One side of a hinge bracket that carries a folding drone arm between two deck plates. Datum: the pivot axis; x outward, z up, y from the bracket's middle.

- Deck faces at z = −3.5 and 30.5. The lower deck ends at x = −6, the upper at −8.
- M2.5 screws come through both decks at x = −11.5 and −46, y = −18.5, and reach in up to 4.4 mm. A 2 mm dowel reaches into the lower deck at x = −42.3.
- Inner face at y = −16. A 4.95 mm pivot sleeve, its ends chamfered 0.3 mm, ends 2 mm beyond that face and is drawn in by an M2.5 screw from outside.
- Round the sleeve, disc springs press a 10 mm spacer against the inner face with 390 N.
- A cross block under the upper deck takes an M2.5 screw at x = −18 and a 2 mm dowel at x = −25.5, both at z = 28.
- Flight load: the sleeve pushes outward with 188 N.
- Outdoor use, lowest mass, 6,000 a year.

Screws enter three of its faces and a bearing seat a fourth, so the cheek is milled from 6061-T6 bar, then drilled and tapped on its edges. Sheet would be too thin to tap there: the 5 mm thickness leaves 1.25 mm on each side of an M2.5 thread. Threads run 5.2 mm deep for the 4.4 mm of screw.

The eye has a 5.5 mm radius, which leaves 3 mm round the 5 mm seat. Seat and screw-head recess are 2 and 1.6 mm deep, with 1.4 mm of metal between them. This web holds the eye against the springs: round the 4.7 mm screw head the shear is 390 / (π × 4.7 × 1.4) = 19 MPa, which is little for 6061-T6. The sleeve bears on 1.4 mm of full seat, so 188 / (4.95 × 1.4) = 27 MPa.

Between the deck screws the plate is opened into an X truss with 2 mm bars. A 2.8 mm relief from the inner face leaves much of it 2.2 mm thick, while the block's fixing and the metal round the edge threads keep full thickness.

The model, in CadQuery:

```python
"""Right cheek."""

import math
import cadquery as cq

SCREW = 2.5
SCREW_CLEAR = 2.9
TAP_DRILL, DRILL_PAST = 2.05, 1
LEAD_IN = 0.3
PIN_D = 2
GAP = 34
PIVOT_UP = 3.5
CHEEK_T = 5
EYE_R = 5.5
CHEEK_TOP = GAP - PIVOT_UP
CHEEK_SCREWS_X = (-11.5, -46)
CHEEK_THREAD = 5.2
CHEEK_BACK, CHEEK_FRONT, CHEEK_ARCH = -48.5, -7.25, (-40.3, -15.5, 0.5)
TRUSS_X, TRUSS_Z, TRUSS_BAR = (-45, -14.5), (2.5, 25.8), 2
CHEEK_SLOT = [(-12.5, 7.5), (-8.9, 7.5), (-9.2, 22.8), (-12.5, 22.8)]
CHEEK_CORNER = 1.3
CHEEK_HOLE, CHEEK_HOLE_D = (-6.3, 3.4), 2.9
CHEEK_RELIEF = [(-54, 5.5), (-42, 5.5), (-38.5, 2), (-38.5, -5), (-17, -5), (-17, 24.8), (-29.5, 24.8), (-29.5, 34), (-43, 34), (-43, 21.5), (-54, 21.5)]  # thins the truss from its inner face
RELIEF_DEPTH, RELIEF_CORNER = 2.8, 2.6
FOOT_PIN_X, FOOT_PIN_IN, BRIDGE_PIN_X, BRIDGE_PIN_IN = -42.3, 3.5, -25.5, 2.5  # locate a cheek on the bottom plate, and the bridge on a cheek
PIVOT_HEAD_D, PIVOT_HEAD_DEPTH = 5, 1.6
PIVOT_D, PIVOT_SEAT = 5, 2  # the sleeve's ends lie this deep in the cheeks, so that its screws carry no shear
BRIDGE_T = 5
BRIDGE_SCREW_X = -18
BRIDGE_Z = CHEEK_TOP - BRIDGE_T / 2


def rounded_prism(corners, height, radius):
    """A polygon with rounded corners, raised from the cheek's inner face."""
    return (
        cq.Workplane("XY", origin=(0, 0, -CHEEK_T / 2))
        .polyline(corners).close()
        .extrude(height)
        .edges("|Z").fillet(radius)
    )


def truss_windows():
    """The four triangles between the bars of the X."""
    (x0, x1), (z0, z1) = TRUSS_X, TRUSS_Z
    x, z, lean = (x0 + x1) / 2, (z0 + z1) / 2, math.atan2(z1 - z0, x1 - x0)
    dx, dz = TRUSS_BAR / 2 / math.sin(lean), TRUSS_BAR / 2 / math.cos(lean)
    return [[(x0 + dx, z1), (x, z + dz), (x1 - dx, z1)], [(x0 + dx, z0), (x1 - dx, z0), (x, z - dz)],
            [(x0, z0 + dz), (x - dx, z), (x0, z1 - dz)], [(x1, z0 + dz), (x1, z1 - dz), (x + dx, z)]]


def tapped_hole(depth):
    """An M2.5 hole that runs from z = 0 down."""
    point = TAP_DRILL / 2 / math.tan(math.radians(59))
    return (
        cq.Workplane("XZ")
        .polyline([(0, 0), (SCREW / 2, 0), (SCREW / 2, -depth), (TAP_DRILL / 2, -depth), (TAP_DRILL / 2, -depth - DRILL_PAST), (0, -depth - DRILL_PAST - point)])
        .close()
        .revolve(360, (0, 0, 0), (0, 1, 0))
    )


def pin_hole(depth):
    """A drilled hole for a spring pin, from z = 0 down."""
    point = PIN_D / 2 / math.tan(math.radians(59))
    return (
        cq.Workplane("XZ")
        .polyline([(0, 0), (PIN_D / 2, 0), (PIN_D / 2, -depth - LEAD_IN), (0, -depth - LEAD_IN - point)])
        .close()
        .revolve(360, (0, 0, 0), (0, 1, 0))
    )


def cheek_blank():
    """The truss, with x outward and y up from the pivot."""
    foot, (arch_in, arch_out, arch_top) = -PIVOT_UP, CHEEK_ARCH
    shoulder = (EYE_R * math.cos(math.radians(60)), EYE_R * math.sin(math.radians(60)))
    eye_foot = -math.sqrt(EYE_R**2 - foot**2)
    blank = (
        cq.Workplane("XY")
        .moveTo(CHEEK_BACK, foot)
        .lineTo(arch_in, foot)
        .lineTo(arch_in, arch_top)
        .lineTo(arch_out, arch_top)
        .lineTo(arch_out, foot)
        .lineTo(eye_foot, foot)
        .threePointArc((EYE_R, 0), shoulder)
        .lineTo(-6.4, 10)
        .lineTo(CHEEK_FRONT, CHEEK_TOP)
        .lineTo(CHEEK_BACK, CHEEK_TOP)
        .lineTo(CHEEK_BACK, 23)
        .lineTo(CHEEK_BACK + 1.5, 21)
        .lineTo(CHEEK_BACK + 1.5, 6)
        .lineTo(CHEEK_BACK, 4)
        .close()
        .extrude(CHEEK_T / 2, both=True)
    )
    for x, y, radius in [(arch_in, arch_top, 1.5), (arch_out, arch_top, 1.5), (eye_foot, foot, CHEEK_CORNER),
                         (-6.4, 10, 2), (CHEEK_BACK + 1.5, 21, 2), (CHEEK_BACK + 1.5, 6, 2)]:
        blank = blank.edges("|Z").edges(cq.selectors.NearestToPointSelector((x, y, 0))).fillet(radius)
    for corners in truss_windows() + [CHEEK_SLOT]:
        blank = blank.cut(rounded_prism(corners, CHEEK_T, CHEEK_CORNER))
    return blank


def make_right_cheek():
    """Lying flat, with its outer face up: y here is the brief's z, and z = 0 is the middle of the thickness, at the brief's y = -18.5."""
    inner = cq.Plane(origin=(0, 0, -CHEEK_T / 2), xDir=(1, 0, 0), normal=(0, 0, -1))
    cheek = (
        cheek_blank()
        .cut(rounded_prism(CHEEK_RELIEF, RELIEF_DEPTH, RELIEF_CORNER))
        .faces(">Z").workplane(origin=(0, 0, 0))
        .pushPoints([(BRIDGE_SCREW_X, BRIDGE_Z)])
        .hole(SCREW_CLEAR)
        .faces(">Z").workplane(origin=(0, 0, 0))
        .pushPoints([CHEEK_HOLE])
        .hole(CHEEK_HOLE_D)
        .faces(">Z").workplane(origin=(0, 0, 0))
        .pushPoints([(0, 0)])
        .cboreHole(SCREW_CLEAR, PIVOT_HEAD_D, PIVOT_HEAD_DEPTH)
        .copyWorkplane(cq.Workplane(inner))
        .pushPoints([(0, 0)])
        .cskHole(PIVOT_D, PIVOT_D + 2 * LEAD_IN, 90, depth=PIVOT_SEAT)
    )
    cheek = cheek.cut(pin_hole(BRIDGE_PIN_IN).rotate((0, 0, 0), (1, 0, 0), 180).translate((BRIDGE_PIN_X, BRIDGE_Z, -CHEEK_T / 2)))
    cheek = cheek.cut(pin_hole(FOOT_PIN_IN).rotate((0, 0, 0), (1, 0, 0), 90).translate((FOOT_PIN_X, -PIVOT_UP, 0)))
    for x in CHEEK_SCREWS_X:
        for y, turn in ((-PIVOT_UP, 90), (CHEEK_TOP, -90)):
            cheek = cheek.cut(tapped_hole(CHEEK_THREAD).rotate((0, 0, 0), (1, 0, 0), turn).translate((x, y, 0)))
    return cheek


result = make_right_cheek()
```
